Inside a robot's base, the cable trunk turns upward and is twisted 180° each way by the waist above, so its lower end has to be held still on the waist's axis. The holder hangs from the underside of the base's roof, which has a 150 mm hole round that axis and two M6 threads 100 mm out from it, 32 mm apart. It must carry a bought saddle clamp, 20 mm long, with M5 screws 52 mm apart and the Ø28 trunk 20 mm off its seat, so that the clamp's middle is 32 mm below the roof; about 120 mm is free down to the base's open underside, and 400 holders are needed a year.

The trunk hangs in the middle of a hole, while the nearest threads are 100 mm away. A single fold bridges that distance, so the part is laser cut from 6 mm S235, bent once and powder coated.

The foot runs along the roof to 110 mm from the axis, with two 6.6 mm holes at 100 mm. The upright's face stands 20 mm from the axis, which is the trunk's height in the clamp, so the trunk lies exactly on the line about which it twists. It would otherwise be swung sideways as well.

The upright is 42 mm high, and the 20 mm clamp ends flush with its tip. The part is 64 mm wide, which leaves room outside the clamp's screws at 52 mm. They go into threads in the 6 mm plate, because a nut behind it would be hard to reach inside the base. The bend has an 8 mm inner radius.

The model, in build123d:

```python
"""Cable tongue. Hangs under the base's roof, but is drawn upside down: Z = 0 is the roof's underside, Z points down from it, and the Z axis is the waist's"""

import math
from build123d import *

CLEAR = {3: 3.4, 4: 4.5, 5: 5.5, 6: 6.6, 8: 9, 10: 11, 12: 13.5, 16: 17.5, 20: 22}
CLAMP_SPAN = 40
TRUNK_SPAN = 52
FOOT_SCREWS = [(100, -16), (100, 16)]  # into the base's roof; a cable mast above the waist, another part and not drawn here, has the same


def side(y=0.0):
    """The sketch plane of a side view at that width: its x is X, its y is Z."""
    return Plane.XZ.offset(-y)


def fronting(x, y, z, way):
    """A place on a front or rear face; its z points toward +X or -X."""
    return Plane((x, y, z), x_dir=(0, way, 0), z_dir=(way, 0, 0)).location


def rounded(*corners):
    """The outline through corners (x, y) or (x, y, radius)."""
    points, ends, edges = [Vector(c[0], c[1]) for c in corners], [], []
    for k, p in enumerate(points):
        u, v = (points[k - 1] - p).normalized(), (points[(k + 1) % len(points)] - p).normalized()
        r, half = corners[k][2] if len(corners[k]) > 2 else 0, math.radians(u.get_angle(v)) / 2
        ends.append((p + u * (r / math.tan(half)), p + (u + v).normalized() * (r / math.sin(half) - r), p + v * (r / math.tan(half))) if r else (p,))
    for k, end in enumerate(ends):
        if len(end) > 1:
            edges.append(Edge.make_three_point_arc(*end))
        edges.append(Edge.make_line(end[-1], ends[(k + 1) % len(ends)][0]))
    face = Face(Wire(edges))
    return face if face.normal_at().Z > 0 else -face


def drilled(d, depth, above=0.0):
    return Solid.make_cylinder(d / 2, depth + above, Plane.XY.offset(-depth))


def cut(tool, places, on=Location()):
    """Takes the tool out of the piece in hand at each place."""
    add([on * place * tool for place in (places if isinstance(places, list) else [places])], mode=Mode.SUBTRACT)


def clamp_holes(z=0.0, span=CLAMP_SPAN):
    return [Pos(0, way * span / 2, z) for way in (-1, 1)]


BRACKET_T = 6
BRACKET_BEND = 8
TONGUE_X, TONGUE_H, MAST_X, MAST_H, MAST_ARCH = 20, 42, 50, 255, 135
SADDLE_EAR = 32
SADDLE_L = 20
FOOT_END = 110
TONGUE = [(SADDLE_EAR, 0), (SADDLE_EAR, TONGUE_H), (-SADDLE_EAR, TONGUE_H), (-SADDLE_EAR, 0)]
TONGUE_SADDLES, MAST_SADDLES = ([fronting(x, y, high - SADDLE_L / 2, -1) * Rot(0, 0, 90) for y in across] for x, high, across in ((TONGUE_X, TONGUE_H, [0]), (MAST_X, MAST_H, [0, -MAST_ARCH])))
x = TONGUE_X
outline = TONGUE
saddles = TONGUE_SADDLES

t, r, high = BRACKET_T, BRACKET_BEND, outline[1][1]
with BuildPart() as part:
    extrude(side() * rounded((FOOT_END, 0), (FOOT_END, t), (x + t, t, r), (x + t, high), (x, high), (x, 0, r + t)), amount=200, both=True)
    extrude(Plane.YZ * rounded(*outline), amount=FOOT_END, mode=Mode.INTERSECT)
    cut(drilled(CLEAR[6], t), [Pos(*at, t) for at in FOOT_SCREWS])
    cut(drilled(5, t), [saddle * at for saddle in saddles for at in clamp_holes(span=TRUNK_SPAN)])

result = part.part
```
